The boom of a small syringe-driven excavator arm is a pair of parallel bars, 22.2 mm apart, straddling a column 21.6 wide. Please design the bar.

Three 2 mm steel shafts cross it, all on one straight line: the root pivot at 0, the lift cylinder's eye at 90 and the stick's pivot at 117. The bar turns on the first, and the stick turns on the last. Push-on collars of 5.5 mm diameter sit against the outer face at each shaft.

The cylinder pushes with up to 7.2 N on the pair, and a child may block the tip meanwhile. Every gram counts, because the free-standing machine tips forward easily. It should not matter which bar goes on which side. 40,000 a year.

With the tip blocked, the bar is a beam held at both ends and loaded at 90 mm. Its half of the force gives 3.6 × 90 × 27/117 = 75 N mm.

Plywood 2.5 mm thick and 14 wide has about 570 mm⁴ left at a hole, so the stress is 0.9 MPa. That is ample at the low weight asked for. The width also gives the 5.5 mm collars a full face to run against.

The laser cuts the outline and all three holes in one set-up, which keeps their distances true between the two bars. The holes are 2.2 mm, an easy running fit on the shafts. The bar runs 9 mm past the end holes, to 135 mm overall, and its corners are rounded to 6 mm for small hands. All holes lie on the centre line, so the same bar fits either side.

The part in CadQuery (millimetres):

```python
"""Boom bar."""

import cadquery as cq

PLY = 2.5
PIVOT_D = 2.2
BOOM_LEN, BOOM_EYE_AT, BOOM_W, BOOM_END, BOOM_R = 117, 90, 14, 9, 6

result = (
    cq.Workplane("XY")
    .center(BOOM_LEN / 2, 0)
    .rect(BOOM_LEN + 2 * BOOM_END, BOOM_W)
    .extrude(PLY)
    .edges("|Z")
    .fillet(BOOM_R)
    .cut(
        cq.Workplane("XY")
        .pushPoints([(0, 0), (BOOM_EYE_AT, 0), (BOOM_LEN, 0)])
        .circle(PIVOT_D / 2)
        .extrude(PLY)
    )
)
```
